Two hooks lift one side of a storage tote, and a common shaft has to swing them together through about 38° in 0.27 s. Distances are from the shaft's middle. It turns in plastic blocks with 12 mm bores, from 186.7 to 202.7 mm on each side. The 4 mm thick hooks sit just outside, from 203 to 207 mm; their bores are 12.1 mm with one flat 4.55 mm from the axis. A washer and an M4 screw hold each hook on. In mid-swing the drive acts on one hook with about 4.5 N·m, and a badly seated tote can put 350 N on a single hook. Dry, dusty halls, no lubrication; 2,000 a year.

The far hook is driven through the whole shaft, so I check twist first. At 11.9 mm diameter and 406 mm between hooks, 4.5 N·m turns it by about 0.7°, which the hooks can stand. Bending is small, because each hook sits right beside its block: 350 N × 10.3 mm gives 22 MPa.

Stainless 303 needs no coating that could wear off in the dry plastic bores, and it machines well. The bar is faced and tapped M4 at both ends, milled for the flats and ground centreless, which leaves 0.1 mm of play in the blocks.

Each end has a single flat, 4.5 mm from the axis, and both face the same way so the hooks stay in step. The flat's inner end, at 203 mm, is the hook's shoulder. The shaft stops at 206.8 mm, 0.2 mm inside the hook, so the washer clamps the hook and not the shaft.

The model, in build123d:

```python
"""Latch shaft."""

from build123d import *

HOOK_X = 203
HOOK_SHEET = 4
LATCH_D = 11.9
LATCH_FLATS = 9
HIGH = (Align.CENTER, Align.CENTER, Align.MAX)
BOTH = (-1, 1)


def top(z):
    return Plane.XY.offset(z)


def holes(plane, points, d, depth, sunk=0, back=False, pointed=False):
    """Holes that go in against the plane's normal, or along it if back; sunk: the size of a countersunk screw."""
    with Locations(*[plane.location * Pos(x, y) * Rot(180 * back, 0, 0) for x, y in points]):
        Cylinder(d / 2, depth, align=HIGH, mode=Mode.SUBTRACT)
        if pointed:
            with Locations((0, 0, -depth)):
                Cone(0, d / 2, 0.3 * d, align=HIGH, mode=Mode.SUBTRACT)
        if sunk:
            Cone(d / 2, 1.12 * sunk, 1.12 * sunk - d / 2, align=HIGH, mode=Mode.SUBTRACT)


def block(x0, x1, y0, y1, z0, z1, mode=Mode.ADD):
    with Locations(((x0 + x1) / 2, (y0 + y1) / 2, (z0 + z1) / 2)):
        Box(abs(x1 - x0), abs(y1 - y0), abs(z1 - z0), mode=mode)


def outline(points):
    """A sketch through corners (x, y), or (x, y, radius) where one is rounded."""
    if sum(a[0] * b[1] - a[1] * b[0] for a, b in zip(points, points[1:] + points[:1])) < 0:
        points = points[::-1]
    with BuildSketch() as sketch:
        Polygon(*[p[:2] for p in points], align=None)
        for x, y, radius in (p for p in points if len(p) == 3):
            fillet(sketch.vertices().sort_by_distance((x, y, 0))[0], radius)
    return sketch.sketch


def spin(profile, mode=Mode.ADD):
    revolve(Plane.XZ * outline(profile), Axis.Z, mode=mode)


LATCH_HALF = HOOK_X + HOOK_SHEET - 0.2
LATCH_PROFILE = [(0, -LATCH_HALF), (5.5, -LATCH_HALF), (LATCH_D / 2, 0.45 - LATCH_HALF), (LATCH_D / 2, LATCH_HALF - 0.45), (5.5, LATCH_HALF), (0, LATCH_HALF)]

with BuildPart() as shaft:
    spin(LATCH_PROFILE)
    for side in BOTH:
        holes(top(side * LATCH_HALF), [(0, 0)], 4, 13, back=side < 0)
        block(-6, 6, LATCH_FLATS / 2, 6, side * HOOK_X, side * LATCH_HALF, Mode.SUBTRACT)

result = shaft.part
```
